- Brings the tool-roll drive through a robot's wrist to a small mitre gear. It runs inside another shaft.
- Datum: the mitre gears' apex; distances in mm, counted back from it.
- Mitre gear: bore 14, keyway for a 5 mm key, hub's back at 39.5, with a 0.5 shim behind it. Its tooth load pushes it backward.
- Front bearing: 15 × 28 × 7, from 40 to 47. Rear bearing: 17 × 26 × 5, from 333 to 338.
- The outer shaft's bore between them is Ø24.
- Drive: a splined socket, involute, module 0.8, 18 teeth, 20°, from 354 to 376. The wrist is pushed onto it blind.
- 31 Nm peak, reversing, at up to 2,930 rpm.
- Greased; 300 a year.

A slim shaft, 355 mm long, must carry 31 Nm. Between the bearings it is Ø20, which leaves 2 mm to the outer shaft's bore. Its weakest place is a Ø12 groove behind the spline, where the hob runs out: 16 × 31,000 / (π × 12³) = 91 MPa in shear. Quenched and tempered 42CrMo4 yields at more than four times that. Under reversing torque it lasts up to about 300 MPa, and the groove's corners can double the stress to 182 MPa. That leaves 1.6 times in hand, provided that the corners, which the model has square, are turned with a radius of 0.5 mm. The steel needs no hardening step, which could bend so long a piece.

The diameters step down toward the gear, from 20 to 15 and 14 mm. The gear's backward push goes through shim and front bearing to a step in the outer shaft's bore at 47 mm; this shaft's own shoulder there only places the bearing. A circlip holds the rear bearing.

The spline's teeth run from 353 to 374 mm, which gives about 16 mm of full contact. A 1.8 mm chamfer on the nose helps it find the socket unseen.

Bright bar is turned at its ends, the keyseat milled 3 mm deep, the spline hobbed, and the bearing and gear fits ground.

The model, in build123d:

```python
"""J6 pinion shaft."""

import math
from typing import NamedTuple
from build123d import *

TIGHT = 0.012
SLIP = 0.03
KEY_GRIP = 0.03  # a keyseat is so much narrower than its key: P9
SPLINE_PLAY = 0.04
CUT = Mode.SUBTRACT


def polar(radius, angle):
    return radius * math.cos(math.radians(angle)), radius * math.sin(math.radians(angle))


class Round(NamedTuple):
    """A turned shape along z from start: steps (diameter, up to z) outside and inside, and grooves (diameter, from z, width)."""
    start: float
    outside: list
    inside: list = ()
    grooves: list = ()
    edge: float = 0.5
    bore_grooves: list = ()
    nose: float = 0  # a longer chamfer outside, at the start
    mouth: float = 0  # and in the bore, at the end

    @property
    def end(self):
        return self.outside[-1][1]

    def line(self, outer):
        """(radius, z) along the outside or the bore, with every outer corner chamfered."""
        steps = list(self.outside if outer else self.inside or [(0, self.end)])
        way, points, z = (1 if outer else -1), [], self.start
        for k, (d, to) in enumerate(steps):
            before, after = (steps[j][0] if 0 <= j < len(steps) else d - 99 * way for j in (k - 1, k + 1))
            c = self.edge * (d > 0)
            a, b = self.nose * (outer and k == 0) or c, self.mouth * (not outer and to == self.end) or c
            points += [(d / 2 - way * a, z), (d / 2, z + a)] if way * (d - before) > 2 * a > 0 else [(d / 2, z)]
            points += [(d / 2, to - b), (d / 2 - way * b, to)] if way * (d - after) > 2 * b > 0 else [(d / 2, to)]
            z = to
        return points

    def diameter(self, z, outer=True):
        return next(d for d, to in (self.outside if outer else self.inside or [(0, self.end)]) if z <= to)


class Spline(NamedTuple):
    """Involute, 20 degrees, centred on its flanks; the teeth of the shaft and of the socket each run from z to z."""
    module: float
    teeth: int
    shaft: tuple
    socket: tuple

    @property
    def tip(self):
        return round(self.module * (self.teeth + 2), 1)

    @property
    def bore(self):
        return round(self.module * (self.teeth - 2), 1)


J6_SPLINE = Spline(0.8, 18, (-374, -353), (734, 756))  # the socket's z counts from a point 1,110 behind the apex
J6_PINION_SHAFT = Round(-374, [(J6_SPLINE.tip, -343), (17 + TIGHT, -333), (20, -47), (15 + TIGHT, -40), (14 - SLIP, -19)], [], [(12, -353, 10), (16.2, -339.1, 1.1)], nose=1.8)
SMALL_KEY = (5, 5, 18, 3)
J6_PINION_KEYS = [(SMALL_KEY, -29.5)]


def outline(points, plane=Plane.XY):
    """A face through corners (u, v) or (u, v, radius)."""
    if sum(p[0] * q[1] - q[0] * p[1] for p, q in zip(points, [*points[1:], points[0]])) < 0:
        points = points[::-1]
    face = Face(Wire.make_polygon([(p[0], p[1]) for p in points]))
    for u, v, radius in (p for p in points if len(p) > 2):
        face = face.fillet_2d(radius, [face.vertices().sort_by_distance((u, v, 0))[0]])
    return face.moved(plane.location)


def disc(diameter, plane=Plane.XY, at=(0, 0)):
    return Face(Wire.make_circle(diameter / 2)).moved(plane.location * Pos(*at))


def oblong(length, width, plane=Plane.XY):
    a, r = (length - width) / 2, width / 2
    edges = [Edge.make_line((-a, -r), (a, -r)), Edge.make_three_point_arc((a, -r), (a + r, 0), (a, r)),
             Edge.make_line((a, r), (-a, r)), Edge.make_three_point_arc((-a, r), (-a - r, 0), (-a, -r))]
    return Face(Wire(edges)).moved(plane.location)


def ring(bore, diameter, z0, z1, plane=Plane.XY, mode=Mode.ADD, edge=0):
    revolve_round(Round(z0, [(diameter, z1)], [(bore, z1)], edge=edge), plane, mode)


def revolve_round(shape, plane=Plane.XY, mode=Mode.ADD):
    points = list(dict.fromkeys(shape.line(True) + shape.line(False)[::-1]))
    revolve(outline(points, Plane(plane.origin, x_dir=plane.x_dir, z_dir=-plane.y_dir)), Axis(plane.origin, plane.z_dir), mode=mode)
    for diameter, z, width in shape.grooves:
        ring(diameter, shape.diameter(z) + 2, z, z + width, plane, CUT)
    for diameter, z, width in shape.bore_grooves:
        ring(shape.diameter(z, False) - 2, diameter, z, z + width, plane, CUT)


def half_tooth(module, teeth, radius, play):
    """Half the angle that an involute tooth takes up at that radius."""
    pitch, involute = module * teeth / 2, lambda a: math.tan(a) - a
    pressure = math.radians(20)
    return math.degrees((math.pi * module / 2 - play) / (2 * pitch) + involute(pressure) - involute(math.acos(min(1, pitch * math.cos(pressure) / radius))))


def tooth_gap(gear, play):
    """The gap after the tooth that stands on +x."""
    m, z = gear.module, gear.teeth
    pitch = m * z / 2
    root, foot = pitch - 1.25 * m, max(pitch - 1.25 * m, pitch * math.cos(math.radians(20)))
    left = [(r, half_tooth(m, z, r, play)) for r in (foot, pitch, pitch + 1.3 * m)]
    a, b = [polar(r, h) for r, h in left], [polar(r, 360 / z - h) for r, h in left]
    floor = [a[0], *([polar(root, left[0][1]), polar(root, 360 / z - left[0][1])] if foot > root else []), b[0]]
    edges = [Edge.make_three_point_arc(*a), Edge.make_line(a[2], b[2]), Edge.make_three_point_arc(*b), *(Edge.make_line(p, q) for p, q in zip(floor, floor[1:]))]
    return Face(Wire(edges))


def tooth_gaps(gear, play, z=0):
    gap = tooth_gap(gear, play)
    return [gap.moved(Pos(0, 0, z) * Rot(0, 0, 360 * k / gear.teeth)) for k in range(gear.teeth)]


def hob(gear, z0, z1, play):
    extrude(tooth_gaps(gear, play, z0 - 1), z1 - z0 + 2, dir=(0, 0, 1), mode=CUT)


def socket_section(spline):
    """What the broach takes out: the shaft's teeth without play, and a little longer."""
    return (disc(spline.tip + spline.module / 4) - tooth_gaps(spline, 0)).face()


def key_place(shaft, key, z):
    """The floor of a keyseat on the shaft's +x side."""
    return Plane((round(shaft.diameter(z)) / 2 - key[3], 0, z), x_dir=(0, 0, 1), z_dir=(1, 0, 0))


shaft = J6_PINION_SHAFT
keys = J6_PINION_KEYS
spline = J6_SPLINE
socket = None

with BuildPart() as piece:
    revolve_round(shaft)
    for key, z in keys:
        extrude(oblong(key[2], key[0] - KEY_GRIP, key_place(shaft, key, z)), key[1], mode=CUT)
    if spline:
        hob(spline, *spline.shaft, SPLINE_PLAY)
    if socket:
        z0, z1 = socket.socket
        extrude(socket_section(socket).moved(Pos(0, 0, z0 - 1)), z1 - z0 + 2, dir=(0, 0, 1), mode=CUT)

result = piece.part
```
